Under the control board of an 8.4 V servo, solder joints and small parts hang over a metal floor. Something has to keep them from shorting to it, even if the case is knocked, at up to 70 °C.

The floor is a slot shape with round ends of 8 mm radius, centred 9.75 mm either side of its middle. From 7.2 mm right of the middle onward it belongs to a thermal pad, which must touch the floor itself. The board's underside is 1.5 mm above the floor. Two screw heads, 3.2 mm across and 1.3 mm high, hang from it at 0.2 mm right of the middle and 5 mm to either side. It has to stay in place while the lid is fitted upside down. Quantity: 10,000 a year.

Only 1.5 mm is free, most of it taken by parts, so the barrier must be a film. Polyester 0.125 mm thick withstands far more than 8.4 V and doesn't mind 70 °C. A self-adhesive back holds it when the lid is turned over.

It is cut by laser, the outline and both holes in one pass, with no tool to pay for. Only 0.6 mm of film is left between each hole and the long edge beside it, too little for a steel-rule die, whose blades are themselves 0.7 mm thick. The round end has a radius of 7.6 mm, leaving 0.4 mm to the wall so that it can be laid by hand without riding up. The straight edge stops at 7.0 mm, 0.2 mm short of the pad, and its corners are rounded 0.5 mm.

Under the screw heads there's just 0.2 mm of air. Two 4 mm holes keep the film out of that gap, with 0.4 mm round each head.

CAD program (CadQuery, mm):

```python
"""Insulating sheet. Two holes make room for the heads of the board's screws."""

import cadquery as cq

OUTPUT_X = -9.75
POSTS = [(0.2, -5), (0.2, 5)]
BOARD_R = 7.6
SHEET_T = 0.125
SHEET_HOLE = 4
PAD_FROM = 7.2
PAD_GAP = 0.2
PAD_CORNER_R = 0.5


def floor_outline(x):
    """What lies under the control board, to one side of x."""
    return (
        cq.Workplane("XY")
        .moveTo(OUTPUT_X, BOARD_R)
        .lineTo(x, BOARD_R)
        .lineTo(x, -BOARD_R)
        .lineTo(OUTPUT_X, -BOARD_R)
        .threePointArc((OUTPUT_X - BOARD_R, 0), (OUTPUT_X, BOARD_R))
        .close()
    )


sheet = (
    floor_outline(PAD_FROM - PAD_GAP)
    .extrude(SHEET_T)
    .edges("|Z and >X")
    .fillet(PAD_CORNER_R)
    .faces(">Z")
    .workplane(origin=(0, 0, 0))
    .pushPoints(POSTS)
    .hole(SHEET_HOLE)
)

result = sheet
```
